Please design the seal between a belt housing and the two flat plates that close it side by side. It keeps out dust and splashes, and meets traces of lithium grease. One plate comes off for belt changes, so the seal has to survive being opened.

Take the middle of the housing's face as datum. A raised land of 101.2 x 42.4 mm, with 1 mm corner radii, carries the plates metal on metal. Round it runs a rebate 0.4 mm deep and 2.6 mm wide, out to the housing's edge at 106.4 x 47.6 mm. The outermost 0.4 mm of the rebate is chamfered away. All screws lie inside the land. The plate that stays on ends 0.55 mm inside the housing's edge on its three outer sides, and its rim has a 0.4 mm chamfer toward the housing. Foam tape on that plate closes the 0.65 mm seam between the two. Nothing should squeeze out past the edge. We need 800 a year.

The land stops the plates, so the screws can't crush the seal, and its thickness alone sets the squeeze. Nitrile sheet of 0.5 mm in a 0.4 mm gap is squeezed by 20%. Nitrile stands the grease. Nothing is glued, so the plate lifts off cleanly.

I make it one closed frame, which leaves no joints at the corners. Its window clears the land by 0.1 mm all round, so it drops over the land and is located by it. The frame is 2 mm wide and measures 105.4 x 46.6 mm outside, which keeps it on the flat of the rebate. Rubber keeps its volume, so under pressure it widens to 2 x 0.5 / 0.4 = 2.5 mm, still within the 2.6 mm. The plate that stays on has its flat face end 0.95 mm inside the housing's edge, so there it presses 2.6 - 0.95 - 0.1 = 1.55 mm of the frame's width. That is still an unbroken band, enough against dust and splashes.

A flat frame of one thickness is die cut in one stroke, with a simple steel-rule die.

The part in CadQuery (millimetres):

```python
"""Cover gasket."""

import cadquery as cq

GASKET_T = 0.5
GASKET_W = 2
GASKET_PLAY, REBATE, REBATE_R = 0.1, 2.6, 1
HOUSING_L = 106.4
HOUSING_W = 47.6
HOUSING_LAND = (HOUSING_L - 2 * REBATE, HOUSING_W - 2 * REBATE, REBATE_R)


def slab(w, h, r, t):
    return cq.Workplane("XY").rect(w, h).extrude(t).edges("|Z").fillet(r)


def frame_gasket(w, h, r, inner):
    """A frame whose window lies so far outside a rounded rectangle."""
    outer = inner + GASKET_W
    gasket = slab(w + 2 * outer, h + 2 * outer, r + outer, GASKET_T)
    window = slab(w + 2 * inner, h + 2 * inner, r + inner, GASKET_T)
    return gasket.cut(window)


result = frame_gasket(*HOUSING_LAND, GASKET_PLAY)
```
